Turning this shaft by 10° drops the hook that holds back a vacuum breaker's charged closing springs. From the middle of the frame, 12 × 32 × 10 ball bearings sit at 28 to 38 mm on both sides, the right one locating the shaft; the hook (10 to 18 mm right), a release arm (13.3 to 19.3 mm left) and the solenoid's lever (58 to 70 mm left) have bores of 12.03, 12.03 and 12 mm and must turn with it, and their hubs are cross-drilled 3 mm through the middle at 140°, 119° and 60°, counted from rearward through upward. The breaker's own interlock lever needs a seat from 52 to 72 mm right, with a flat facing forward 2 mm off the axis and a 4 mm hole at 66.5 mm, while the hook can pull on the shaft with 1.1 kN; 1,500 a year, for indoor use.

Three levers and two bearings share one 12 mm line, so a plain bar with no large shoulders lets everything slide on from the ends. It is 42CrMo4, grooved, milled and cross-drilled, then ground centreless and zinc plated with its fits masked.

- The middle 76 mm is ground to 12.01 mm for the bearings. Both ends are 11.98 mm, so the bearings pass over them freely and press only on their seats.
- Circlips on both sides of the right bearing locate the shaft. One more backs the left bearing, and another the solenoid's lever.
- Spring pins of 3 mm carry the turning effort from lever to shaft.
- The hook pulls 19 mm from one bearing's centre and 47 mm from the other's: 1,100 × 19 × 47/66 = 14.9 N m. Less its cross hole, the section has a modulus of about 98 mm³, so it bears 152 MPa at most.
- The interlock's flat leaves 8 mm of the bar's thickness.

CAD program (CadQuery, mm):

```python
"""Closing shaft. From the middle of the frame, z runs to the right; x points rearward and y upward."""

import math
import cadquery as cq


def heading(start, end):
    return math.degrees(math.atan2(end[1] - start[1], end[0] - start[0]))


SLIP = 0.02
END_PLAY = 0.2
EDGE = 0.4
SMALL_PIN = 3
CLOSE = (31, 143)
SHAFT = 12
JOURNAL = 12.01
CLOSE_BEARING_X = (28, 38)
HOOK_X = (10, 18)
HOOK_PIN_AT = 140
CLOSE_COIL_X = -64
CLOSE_LEVER_X = (-70, -58)
CLOSE_PIN_AT = 60
CLOSE_CLIP_X = CLOSE_LEVER_X[0] - END_PLAY
INTERLOCK_X, INTERLOCK_FLAT = (52, 72), 2  # seat of the lever of the breaker's racking interlock
RELEASE = (74, 166.5)
RELEASE_ARM_X = (-19.3, -13.3)
RELEASE_AT = heading(CLOSE, RELEASE)


def cross_hole(d, z, angle=0):
    """A cutter for a hole through the z axis, in this direction."""
    direction = (math.cos(math.radians(angle)), math.sin(math.radians(angle)), 0)
    plane = cq.Plane(origin=(0, 0, z), xDir=(0, 0, 1), normal=direction)
    return cq.Workplane(plane).circle(d / 2).extrude(SHAFT, both=True)


CIRCLIP = (11.5, 3.3, 1.8, 1)  # DIN 471: groove, lug, back, thickness


def circlip_groove(face, way):
    """A cutter for a groove that runs from face, up or down the shaft."""
    return (
        cq.Workplane("XY", origin=(0, 0, face))
        .circle(CIRCLIP[0] / 2 + 4)
        .circle(CIRCLIP[0] / 2)
        .extrude(way * (CIRCLIP[3] + 0.1))
    )


start, end = CLOSE_CLIP_X - 3, INTERLOCK_X[1]
shaft = (
    cq.Workplane("XY", origin=(0, 0, start))
    .circle((SHAFT - SLIP) / 2)
    .extrude(end - start)
    .faces("<Z or >Z")
    .chamfer(EDGE)
)
journal = cq.Workplane("XY").circle(JOURNAL / 2).extrude(CLOSE_BEARING_X[1], both=True)
shaft = shaft.union(journal)

for face in (CLOSE_CLIP_X, CLOSE_BEARING_X[0]):
    shaft = shaft.cut(circlip_groove(face, -1))
for side in (-1, 1):
    shaft = shaft.cut(circlip_groove(side * CLOSE_BEARING_X[1], side))

shaft = (
    shaft.cut(cross_hole(SMALL_PIN, CLOSE_COIL_X, CLOSE_PIN_AT))
    .cut(cross_hole(SMALL_PIN, sum(RELEASE_ARM_X) / 2, RELEASE_AT + 90))
    .cut(cross_hole(SMALL_PIN, sum(HOOK_X) / 2, HOOK_PIN_AT))
)

flat = (
    cq.Workplane("XY")
    .box(SHAFT, 2 * SHAFT, INTERLOCK_X[1] - INTERLOCK_X[0], centered=(False, True, False))
    .translate((-INTERLOCK_FLAT - SHAFT, 0, INTERLOCK_X[0]))
)
shaft = shaft.cut(flat).cut(cross_hole(4, INTERLOCK_X[1] - 5.5))

result = shaft
```
